- Carries a cleaning robot's electrics on the floor behind its frame, so that they are wired on a bench and set down as one.
- Datum: centre of the button station; right and rear are positive, in mm.
- Units, each with two ear screws, before and behind its centre: station (0, 0) ±67; safety relay (160, 0) ±49; contactor (220, 0) ±45; fuse block (300, 0) ±42; supply (514, -40) ±72.
- Circuit board at (95, 20): eight screws, 23.5 to each side, at ±32 and ±95 fore and aft.
- Terminal strip at (210, 120), screws 44 to each side.
- Cable clips at (545, 200) and (156, -165).
- A coil of spare cable, 190 x 136, lies round (260, -185).
- Screws: 2.9 mm tapping, up to 7.5 mm deep.
- About 3 kg in all; the floor may be wet.
- The frame's rear face is at -340. One a year.

This is a carrying board, so stiffness in the hand and a good hold for small screws matter more than strength. Plywood gives both and insulates. A tray of 1.5 mm sheet metal would take the same tapping screws, but their points would stand out 5 to 6 mm below, so it would need feet or a deep rim.

At 9 mm the board is thicker than the 7.5 mm that the screws go in, so no point comes through to the floor. It also lifts the units clear of a film of water, and paint seals the wood. The pilot holes stop 1.5 mm short of the underside, which keeps its paint unbroken: drilled through, all 22 would be open to the wet floor, and the screws would cut through any paint in them.

The outline is 750 x 530 mm, from 70 mm left of the datum to 680 mm right, and from 270 mm ahead to 260 mm behind. That holds the cable coil in front and the cord's clip behind, and leaves 70 mm to the frame. It is laser-cut with 5 mm corners, and the laser also marks the centres of the 22 pilot holes, so every unit drops into place without marking out. The holes are drilled 2 mm wide against a stop, 7.5 mm deep to the drill's point.

CAD program (build123d, mm):

```python
"""Electrics base. The origin lies level with its top face, 130 mm ahead of its front edge: 150 mm to the right of the brief's datum and 400 mm ahead of it."""

from build123d import *

UNDER = (Align.CENTER, Align.CENTER, Align.MAX)
SIDES = (-1, 1)
TERMINAL_SCREWS = 88
BASE_X, BASE_Y, BASE_T = (-220, 530), (130, 660), 9
PILOT_DEPTH = 7.5  # as deep as the screws go; the painted underside stays whole
SUPPLY, CONTACTOR, SAFETY_RELAY, STATION, FUSE_BLOCK = (120, 130, 115), (45, 76, 78), (48, 84, 70), (70, 120, 50), (36, 70, 58)  # width, depth, height
BASE_UNITS = {"Power supply": (364, 360, SUPPLY), "Contactor": (70, 400, CONTACTOR), "Safety relay": (10, 400, SAFETY_RELAY), "Button station": (-150, 400, STATION),
              "Fuse block": (150, 400, FUSE_BLOCK)}
GLAND_AT = (40, 40)
BASE_BOARD_AT, BASE_STRIP_AT = (-55, 420), (60, 520)
BOARD_HOLES = [(x, y) for x in (-95, -32, 32, 95) for y in (-23.5, 23.5)]
CLIP_REACH = 9
CLIP_AT = (BASE_UNITS["Power supply"][0] + GLAND_AT[0] - CLIP_REACH, 600)
LIFT_CLIP_AT = (6, 235)


def bore(d, depth):
    Cylinder(d / 2, depth, align=UNDER, mode=Mode.SUBTRACT)


EAR = 7  # from a unit's case to the screw in its ear
BASE_UNIT_SCREWS = [(x, y + side * (size[1] / 2 + EAR)) for x, y, size in BASE_UNITS.values() for side in SIDES]
BASE_BOARD_SCREWS = [(BASE_BOARD_AT[0] + y, BASE_BOARD_AT[1] + x) for x, y in BOARD_HOLES]
BASE_STRIP_SCREWS = [(BASE_STRIP_AT[0] + side * TERMINAL_SCREWS / 2, BASE_STRIP_AT[1]) for side in SIDES]


def base_outline():
    with BuildSketch() as outline:
        with Locations((sum(BASE_X) / 2, sum(BASE_Y) / 2)):
            RectangleRounded(BASE_X[1] - BASE_X[0], BASE_Y[1] - BASE_Y[0], 5)
    return outline.sketch


with BuildPart() as base:
    extrude(base_outline(), amount=-BASE_T)
    with Locations(*BASE_UNIT_SCREWS, *BASE_BOARD_SCREWS, *BASE_STRIP_SCREWS, CLIP_AT, LIFT_CLIP_AT):
        bore(2, PILOT_DEPTH)

result = base.part
```
